A welding robot stands on a steel column, and this piece spreads its load on a concrete floor.

Datum: the column's axis and the floor.
- The column is 360 mm square outside, with 9.5 mm walls, and is welded on top.
- Four stiffeners, 9.5 mm thick, stand on the diagonals from 246 to 429 mm from the axis, and are welded on too.
- M16 anchors hold it down, with 30 mm washers and 24 mm nuts.
- An opening of at least 180 mm in the middle lets clamps through when the welded column is milled.
- Floor space: 800 mm square.
- Worst load: a tilting moment of 7 kN m in any direction, when the arm hits a stop.
- People walk past it. Indoors, dusty.
- 300 a year.

The tilting moment sets the anchors' spread. With eight holes on a 650 mm square, at the corners and the middles of the sides, the lever from the far edge to an anchor row is 675 mm. On a diagonal, one corner anchor takes up to 7,000 / 0.92 = 7.6 kN. Tilted squarely, three anchors share 7,000 / 0.675 = 10.4 kN.

That pull bends the plate at the column's face, 145 mm inward. Over 700 mm of 15.88 mm plate the stress is 10,400 × 145 / (700 × 15.88² / 6) ≈ 51 MPa, which S235 takes easily.

The plate is 700 mm square and laser-cut, with its holes, in one operation. The corner anchors lie 460 mm from the axis, so their washers clear the stiffeners by about 16 mm. Holes of 20 mm give the M16 studs 4 mm of play for drilling errors in concrete. The middle opening is 200 mm. The corners are rounded to 6 mm and the upper edge has a 0.5 mm chamfer, since shoes and hands meet them.

The part in build123d (millimetres):

```python
"""Floor plate."""

import math
from build123d import *

EDGE_BREAK = 0.5
FLIP = Rot(180, 0, 0)


def circle(pcd, count, start=0):
    """Points on a bolt circle."""
    return [(pcd / 2 * math.cos(a), pcd / 2 * math.sin(a)) for a in (math.radians(start + 360 * k / count) for k in range(count))]


def corners(w, h, x=0, y=0):
    return [(x + i * w / 2, y + j * h / 2) for i, j in ((1, 1), (-1, 1), (-1, -1), (1, -1))]


def block(x0, x1, y0, y1, r=0):
    return [(x, y, r) if r else (x, y) for x, y in ((x0, y0), (x1, y0), (x1, y1), (x0, y1))]


def at(points, z=0, frame=Location(), down=False):
    """Places at points of a frame's level z, looking up or down."""
    return [frame * Pos(x, y, z) * (FLIP if down else Location()) for x, y in points]


CENTRE = [(0, 0)]
FLOOR_W, FLOOR_T, TOP_W = 700, 15.88, 405
FLOOR_OUTLINE, TOP_OUTLINE = (block(-w / 2, w / 2, -w / 2, w / 2, 6) for w in (FLOOR_W, TOP_W))
VENT_D = 200
ANCHORS = corners(650, 650) + circle(650, 4)


def outline(points, plane=Plane.XY):
    """A polygon; a third number rounds that corner."""
    spots, stretches = [Vector(p[:2]) for p in points], []
    for k, (spot, point) in enumerate(zip(spots, points)):
        back, on = (spots[k - 1] - spot).normalized(), (spots[(k + 1) % len(spots)] - spot).normalized()
        half, r = math.radians(back.get_angle(on)) / 2, point[2] if len(point) > 2 else 0
        stretches.append([spot + back * r / math.tan(half), spot + (back + on).normalized() * r * (1 / math.sin(half) - 1), spot + on * r / math.tan(half)] if r else [spot])
    edges = []
    for here, ahead in zip(stretches, stretches[1:] + stretches[:1]):
        if len(here) > 1:
            edges.append(Edge.make_three_point_arc(*here))
        edges.append(Edge.make_line(here[-1], ahead[0]))
    face = Face(Wire(edges))
    return plane * (face if face.normal_at().Z > 0 else -face)


def turned(points):
    """A body of revolution about z, from (radius, z) corners."""
    with BuildPart() as body:
        revolve(outline(points, Plane.XZ), Axis.Z)
    return body.part


def cut(tool, places):
    with Locations(*places):
        add(tool, mode=Mode.SUBTRACT)


def drilled(d, depth):
    return turned([(0, 0), (d / 2, 0), (d / 2, -depth), (0, -depth)])


with BuildPart() as plate:
    extrude(outline(FLOOR_OUTLINE), FLOOR_T)
    chamfer(plate.edges().group_by(Axis.Z)[-1], EDGE_BREAK)
    cut(drilled(20, FLOOR_T), at(ANCHORS, FLOOR_T))
    cut(drilled(VENT_D, FLOOR_T), at(CENTRE, FLOOR_T))  # vent of the column

result = plate.part
```
